- This is one half of a clamp's hand lever; a mirrored half meets it on the centre plane.
- Datum: pivot axis and centre plane, with the lever lying shut.
- Pivot: an 8.9 mm rivet clamps this half against a bush end 3.3 mm from the centre plane.
- Cross pin: 15.75 mm, 45 mm behind the pivot, turning in this half. Bolt legs pull on it 26 mm from the centre plane, with 13 mm nuts that need spanner room.
- Load: 4.85 kN, pressing the pin toward the pivot; 100 N by hand.
- Fingers need 40 mm above a face 26 mm below the pivot. Nothing may stand more than 49 mm above the pivot.
- Often opened by two fingers at the tip, which gets a soft cover.
- Yearly need: 100,000. Damp surroundings.

Compression between pin and pivot governs, so the half is 3 mm S355, blanked and formed in dies. It starts with a flat land for the bush, then steps out 5.7 mm on a 17.5° ramp. That puts the cheek's middle 15 mm from the bolt leg instead of 21 mm and cuts the bending of the pin, while the nuts stay clear for a spanner. The cheek is estimated at 330 to 345 MPa, close to yield, so thinner strip is ruled out.

Both holes lie in flat, parallel lands: 9 mm for the rivet and 16 mm for the turning pin. Bearing at the pin is 4,850 / (15.75 × 3) = 103 MPa.

Behind the pin a second pair of bends brings the sheet back to the centre plane, where the flat shank can be spot welded to its twin. The welded lever must then pass over the 6.6 mm bush, which already sits in the clamp's base. Formed 3.3 mm from the centre plane at the pivot, the halves would stand just 6.6 mm apart, with no clearance. So each is formed 0.5 mm further out there, at 3.8 mm, and the rivet then draws it against the bush. Held flat there, about 75 mm from the welded shank, the strip keeps some 3 × 210,000 × 3 × 0.5 / 75² = 168 MPa of bending. With the load's stress that can pass yield at the surface, so the first full pull may leave a slight set; the locked-in part doesn't grow with the pull. The shank's top edge is 44.5 mm above the pivot line, which makes the finger room. The tip turns out 72° as a horn to pull on.

The model, in CadQuery:

```python
"""Right half of the lever. The origin is on the pivot axis in the centre plane; x runs through the cross pin, y up, z out from the centre plane.

With the lever shut, x dips 3 degrees below level toward the tip.
"""

from math import cos, radians, sin
import cadquery as cq

SHEET, K_FACTOR = 3, 0.4
BUSH_L = 2 * SHEET + 0.6
FORK_SPRING = 0.5  # the half is formed this far clear of the bush, to go over it, and the rivet draws it on
LAND_Z = BUSH_L / 2 + FORK_SPRING
RIVET_HOLE = 9
CRANK, PIN_HOLE, NOSE, NOSE_R = 45, 16, 10.5, 10
CHEEK_Z, JOGGLE_R = 9.5, 7
SPREAD_X, SPREAD = 11, 17.5  # first bend and slope of the ramp out to the cheek
CLOSE_X, CLOSE, CLOSE_LEAN = 60, 22, 30  # the same for the ramp back to the seam, and its slant
SHANK_TOP = 44.5
HEEL, THROAT, KNEE, WAIST = (57, -13, 12), (79, 29, 12), (70, SHANK_TOP, 14), (36, 11, 30)  # corners: x, y, radius
FORK_X, FORK, HORN_L = 162.5, 72, 5
FORK_R = 8
HORN_W = 12
GRIP_MID = SHANK_TOP - HORN_W / 2


def outline(corners):
    """A sketch from corners (x, y, radius)."""
    points = [corner[:2] for corner in corners]
    sketch = cq.Sketch().polygon([*points, points[0]])
    for x, y, r in corners:
        if r:
            sketch = sketch.reset().vertices(cq.selectors.NearestToPointSelector((x, y, 0))).fillet(r)
    return sketch.reset()


def allowance(angle, radius, thickness=SHEET):
    """Length of a bend in the flat."""
    return radians(abs(angle)) * (radius + K_FACTOR * thickness)


def heading(lean):
    return cq.Vector(cos(radians(lean)), sin(radians(lean)), 0)


def joggle(at, lean, angle, height):
    """Two opposite bends that step the sheet by height, and how much longer the flat is for it."""
    a, arcs, zone = radians(abs(angle)), 2 * JOGGLE_R + SHEET, allowance(angle, JOGGLE_R)
    ramp = (height - arcs * (1 - cos(a))) / sin(a)
    way = heading(lean)
    bends = [(at, lean, angle, JOGGLE_R), (at + way * (ramp + zone), lean, -angle, JOGGLE_R)]
    return bends, way * (ramp * (1 - cos(a)) + 2 * zone - arcs * sin(a))


def shifted(by, *corners):
    return [(x + by.x, y + by.y, r) for x, y, r in corners]


SPREAD_BENDS, CHEEK_SHIFT = joggle(cq.Vector(SPREAD_X, 0, 0), 0, SPREAD, CHEEK_Z - LAND_Z)
CLOSE_BENDS, CLOSE_SHIFT = joggle(cq.Vector(CLOSE_X, 0, 0) + CHEEK_SHIFT, CLOSE_LEAN, -CLOSE, CHEEK_Z)
SHANK_SHIFT = CHEEK_SHIFT + CLOSE_SHIFT
HANDLE_CORNERS = [(-NOSE, NOSE, NOSE_R), (-NOSE, -NOSE, NOSE_R), *shifted(CHEEK_SHIFT, HEEL),
                  *shifted(SHANK_SHIFT, THROAT, (FORK_X, SHANK_TOP - HORN_W, 0), (FORK_X, SHANK_TOP, 0), KNEE),
                  *shifted(CHEEK_SHIFT, WAIST)]


def fold(blank, bends):
    """The flats and bends of a blank that is bent in turn at each (point, slant of the line, angle, radius)."""
    solids, place = [], cq.Location()
    beyond = cq.Workplane("YZ").rect(600, 600).extrude(600).val()
    for at, lean, angle, radius in bends:
        zone = allowance(angle, radius)
        hinge = (cq.Location((at.x, at.y, 0), (0, 0, 1), lean)
                 * cq.Location((-zone / 2, 0, SHEET + radius if angle > 0 else -radius)))
        flat = blank.cut(cq.Workplane(obj=beyond.moved(hinge)))
        solids.append(flat.solids().val().moved(place))
        sections = []
        for part in (0, 0.25, 0.5, 0.75, 1):
            cut = hinge * cq.Location((zone * part, 0, 0))
            bent = (place * hinge * cq.Location((0, 0, 0), (0, 1, 0), -angle * part)
                    * cq.Location((-zone * part, 0, 0)) * hinge.inverse)
            rest = blank.intersect(cq.Workplane(obj=beyond.moved(cut)))
            edge = rest.faces(cq.selectors.DirectionMinMaxSelector(heading(lean), False)).vertices("<Z")
            (x0, y0, _), (x1, y1, _) = sorted((v.toTuple() for v in edge.vals()), key=lambda p: p[1])
            corners = [(x0, y0, 0), (x1, y1, 0), (x1, y1, SHEET), (x0, y0, SHEET)]
            section = cq.Wire.makePolygon([cq.Vector(*corner) for corner in corners], close=True)
            sections.append(section.moved(bent))
        solids.append(cq.Solid.makeLoft(sections))
        blank, place = rest, bent
    return [*solids, blank.solids().val().moved(place)]


def horn():
    """One prong of the forked end: the section runs round the bend, straight on, and round the tip."""
    root = cq.Plane((FORK_X, GRIP_MID, SHEET / 2), (0, 1, 0), (1, 0, 0))
    middle = FORK_R + SHEET / 2
    a = radians(FORK)
    bent = cq.Plane((FORK_X + middle * sin(a), GRIP_MID, SHEET / 2 + middle * (1 - cos(a))),
                    (0, 1, 0), (sin(a), 0, -cos(a)))
    prong = cq.Workplane(root).rect(HORN_W, SHEET).revolve(FORK, (0, middle, 0), (-1, middle, 0))
    tip = (
        cq.Workplane(bent)
        .moveTo(-HORN_W / 2, 0)
        .lineTo(-HORN_W / 2, HORN_L)
        .threePointArc((0, HORN_L + HORN_W / 2), (HORN_W / 2, HORN_L))
        .lineTo(HORN_W / 2, 0)
        .close()
        .extrude(SHEET / 2, both=True)
    )
    return prong.union(tip)


blank = cq.Workplane("XY").placeSketch(
    outline(HANDLE_CORNERS)
    .push([(0, 0)]).circle(RIVET_HOLE / 2, mode="s").reset()
    .push([(CRANK + CHEEK_SHIFT.x, CHEEK_SHIFT.y)]).circle(PIN_HOLE / 2, mode="s").reset()
).extrude(SHEET)
handle = (
    cq.Workplane("XY")
    .newObject(fold(blank, SPREAD_BENDS + CLOSE_BENDS))
    .combine()
    .translate((0, 0, LAND_Z))
    .union(horn())
)

result = handle
```
